Nine motor and sensor leads pass through the hollow input shaft of a robot's shoulder gear. The shaft spins at up to 3,000 rpm; the leads must never touch it. We need a lining that stays still relative to the arm. 120 a year.

Measured from the gear's output face:
- The spinning bore is 29 mm across. Shaft and pulley end 59 mm behind the face.
- In front of the face is a round recess, 38 mm across and 2.5 mm deep. The arm closes it when it is bolted on, except for a 27 mm hole.
- The leads wear a 19 mm sheath where they leave toward the arm. At the other end they are bare, and twist and slide as the joint turns through 210°.
- Grease is present.

The lining has to stand clear of a spinning shaft and be kind to moving leads. Acetal slides well, resists grease and turns cleanly, so this is one lathe part.

Outside it is 27 mm, which leaves 1 mm all round to the 29 mm bore. Inside it is 23 mm, so the 19 mm sheath has 2 mm on each side and the wall is 2 mm.

A rim 37.9 mm across and 2.5 mm thick fills the recess. The arm traps it there, so the tube needs no screws and turns with the arm. The tube is 63.5 mm long over all and ends 2 mm beyond the pulley, which keeps the leads off the turning edge. At the arm's end the bore flares to 27 mm over 2 mm, and at the other it is chamfered, so that no sharp edge rubs the leads.

The model, in CadQuery:

```python
"""J2 cable tube. z = 0 lies on the rim's side toward the arm, 2.5 mm in front of the gear's output face; the tube runs toward -z."""

import cadquery as cq

# gear
GEAR_BORE, GEAR_FACE, GEAR_END = 29, 23, 22
SPIGOT_H, TUBE_RIM, TUBE_RIM_T, TUBE_PAST = 2.5, 9, 2.5, 2  # output spigot; the cable tube's rim, wider than the bore by TUBE_RIM; its end beyond the pulley
# pulley
TOOTH_WIDTH = 15
PULLEY_RECESS = 4
PULLEY_SPARE = 3

tube_bore = GEAR_BORE - 6
pulley_width = TOOTH_WIDTH + PULLEY_SPARE
tube_length = SPIGOT_H + GEAR_FACE + GEAR_END + pulley_width - PULLEY_RECESS + TUBE_PAST

bore, r, rim, end = tube_bore / 2, GEAR_BORE / 2 - 1, (GEAR_BORE + TUBE_RIM) / 2 - 0.05, -tube_length

profile = [
    (bore + 2, 0),
    (rim, 0),
    (rim, -TUBE_RIM_T),
    (r, -TUBE_RIM_T),
    (r, end + 0.3),
    (r - 0.3, end),
    (bore + 0.5, end),
    (bore, end + 0.5),
    (bore, -2),
]

result = cq.Workplane("XZ").polyline(profile).close().revolve(360, (0, 0, 0), (0, 1, 0))
```
